This rotating tube carries an evaporator's flask and leads its vapour into the condenser. Positions in mm along the axis, flask side positive; 0 is the outer end of the centring bushes.

- Bushes, bore 20.06, from -49 to 0, with two O-rings that need a 20 mm ground surface.
- A seal lip, bore 19.92, runs on the tube at -93.5. The tube is pushed in through all of these from the flask side.
- The condenser's neck, 38 bore, ends at -148; vapour should leave there.
- A split clamping bush, bore 20.06, lies from 4 to 18. It must lock the tube both ways, and can spring over a 1 mm step.
- The retainer, the nut that tightens this bush, surrounds the tube up to 30: bore 22.2 from 18 to 21, then 27.6. The tube is pushed through it too. A flask remover on its outside, bore 32.4, must pass over the tube to reach the flask's mouth.
- Flask: 29/42 socket, mouth at 42. A spring clip with a 24.8 mm ring pulls on the tube from behind, at 37.
- A 6 mm feed tube passes through.
- Load: 14 N at 209, across the axis.
- Solvents; autoclaved at 121 °C. 1,000 a year.

Everything that grips or seals wants the same 20 mm, so the shank is one ground cylinder. Its mouth, at -147, is tapered over 3 mm to enter the O-rings and lip without cutting them.

Between the bushes I raise a bead 0.8 mm high and 4 mm wide. The split bush springs over it, and the clamp then holds it from both sides. At the other end a 31 mm collar gives the clip its hold, and the ground 29/42 cone follows.

The bore is 16 mm, which leaves a 2 mm wall and room round the feed tube. The worst bending is where the clamp ends: 14 N x 191 mm on a section of 464 mm³ gives 5.8 MPa, acceptable for annealed glass but no reason to go thinner.

Borosilicate stands solvents and autoclave. The tube is formed on a glass lathe and annealed, then shank and cone are ground.

The part in build123d (millimetres):

```python
"""Vapour tube. z runs toward the flask; the brief's 0 lies at z = 43."""

from math import radians, sin, tan
from build123d import *

CUT = Mode.SUBTRACT
BEAD_Z = 43
BEAD_W = 4
BEAD_H = 0.8
RETAINER_END = 73
TUBE_R, TUBE_WALL, TUBE_MOUTH = 10, 2, -104
JOINT_Z, JOINT_R, JOINT_L = 85, 14.6, 42  # NS 29/42, taper 1:10


def section(points):
    """A closed outline. (u, v) is a corner, (u, v, R) a rounded corner, (u, v, um, vm) an arc through (um, vm)."""
    marks = []
    for i, p in enumerate(points):
        here = Vector(p[:2])
        if len(p) == 3:
            a, b = ((Vector(q[:2]) - here).normalized() for q in (points[i - 1], points[(i + 1) % len(points)]))
            half = radians(a.get_angle(b)) / 2
            marks += [(here + a * p[2] / tan(half), None), (here + b * p[2] / tan(half), here + (a + b).normalized() * p[2] * (1 / sin(half) - 1))]
        else:
            marks.append((here, Vector(p[2:]) if len(p) == 4 else None))
    ends = zip(marks[-1:] + marks, marks)
    return Face(Wire([Edge.make_line(a, b) if mid is None else Edge.make_three_point_arc(a, mid, b) for (a, _), (b, mid) in ends]))


def turned(points):
    """An (r, z) outline revolved about z."""
    with BuildPart() as body:
        with BuildSketch(Plane.XZ):
            add(section(points))
        revolve()
    return body.part


def filled(profile):
    """All that lies between an open profile and the axis."""
    return turned([(0, profile[0][1])] * (profile[0][0] > 0) + profile + [(0, profile[-1][1])] * (profile[-1][0] > 0))


def taper(r, z, length):
    return [(r, z), (r - length / 20, z + length)]


def tube_shank(stock=0):
    """The vapour tube up to its bead, with a lead-in for the O-rings and the seal's lip."""
    return [(TUBE_R - 0.8 + stock, TUBE_MOUTH), (TUBE_R + stock, TUBE_MOUTH + 3), (TUBE_R + stock, BEAD_Z + stock)]


def vapour_tube_profiles(stock=0):
    bore, shoulder, end = TUBE_R - TUBE_WALL, RETAINER_END - 1, JOINT_Z + JOINT_L
    return ([*tube_shank(stock), (TUBE_R + BEAD_H, BEAD_Z + BEAD_H), (TUBE_R + BEAD_H, BEAD_Z + BEAD_W - BEAD_H / 4), (TUBE_R + stock, BEAD_Z + BEAD_W - stock / 4),
             (TUBE_R + stock, shoulder - 2), (TUBE_R + 0.45, shoulder), (12, shoulder + 2), (12, JOINT_Z - 5), (15.5, JOINT_Z - 5, 1.5),
             (15.5, JOINT_Z - 2), (JOINT_R + stock, JOINT_Z - 1), *taper(JOINT_R + stock, JOINT_Z, JOINT_L)],
            [(bore, TUBE_MOUTH - 1), (bore, shoulder, 3), (10, shoulder + 4, 3), (10, JOINT_Z - 5, 3), (12, JOINT_Z, 3), (10, end + 1)])


profiles = vapour_tube_profiles()
arms = ()

with BuildPart() as glass:
    for side, mode in ((0, Mode.ADD), (1, CUT)):
        add(filled(profiles[side]), mode=mode)
        for place, *arm in arms:
            with Locations(place):
                add(filled(arm[side]), mode=mode)

result = glass.part
```
